Side-release buckles close a work vest at its sides and shoulders. One half of each takes an adjustable strap. The other half has only a plain bar, and has to be held to the end of a vest band. This part makes that connection for good.

- The bar is 3 mm wide and 4 mm thick. The slot beside it is 4 mm wide and 39 mm long.
- The buckle's underside may stand 1.5 mm above the band. The band is 30 mm wide at the sides and 38 mm at the shoulders.
- Allow a steady pull of 200 N, and let the buckle tilt a little on its bar.
- The joint lies against the wearer's side, so it must be flat and soft.
- Sweat, washing and dust.
- 600 a year.

A slot 39 mm long takes webbing 38 mm wide, and the full width keeps the buckle from skewing. The webbing is 1.5 mm thick. That passes the 4 mm slot easily, and the layer under the bar uses exactly the 1.5 mm allowed below the buckle.

The strip goes under the bar, up through the slot, over the top and back down onto itself. It stands 2 mm off the bar on the slot's side, which gives the buckle its tilt. Beyond the bar the two layers meet and run on together, to 18 mm from the bar's slot edge, for the seam.

Two layers carry the pull: 200 N / (2 × 38 × 1.5) = 1.8 MPa, so the stitching decides the strength. The layers lie flat together over the last 6 mm, which takes two rows of stitches. Across a 30 mm band, at 3 mm a stitch, that makes 20 stitches with 10 N on each. A Tex 70 polyester thread breaks at about 40 N, so it holds. The blank is a plain strip about 46 mm long, cut flat with a hot knife so that washing doesn't fray its ends back to the seam, folded round the bar and sewn to itself and the band.

The part in CadQuery (millimetres):

```python
"""Vest loop. Webbing folded round a buckle's bar and sewn to itself."""

from math import atan2, tan
import cadquery as cq

BUCKLES, LOOP_T = {"Cuff": (58, 33, 25), "Vest": (62, 48, 38), "Belt": (84, 58, 50)}, 1.5  # length, width, webbing

w = BUCKLES["Vest"][2] / 2
shift = LOOP_T * tan(atan2(4.2 - 0.4, 11 - 5) / 2)  # of the slope's corners, from inner to outer face

# Corners (x, y, radius)
inner = [(18, 0.4, 0), (11, 0.4, 4), (5, 4.2, 4), (-2, 4.2, 1.5), (-2, 0, 1.5), (18, 0, 0)]
outer = [
    (18, -LOOP_T, 0),
    (-2 - LOOP_T, -LOOP_T, 1.5 + LOOP_T),
    (-2 - LOOP_T, 4.2 + LOOP_T, 1.5 + LOOP_T),
    (5 + shift, 4.2 + LOOP_T, 4 + LOOP_T),
    (11 + shift, 0.4 + LOOP_T, 4 - LOOP_T),
    (18, 0.4 + LOOP_T, 0),
]

loop = cq.Workplane("XY").polyline([(x, y) for x, y, r in inner + outer]).close().extrude(w, both=True)
for x, y, r in inner + outer:
    if r:
        loop = loop.edges("|Z").edges(cq.selectors.NearestToPointSelector((x, y, 0))).fillet(r)

result = loop
```
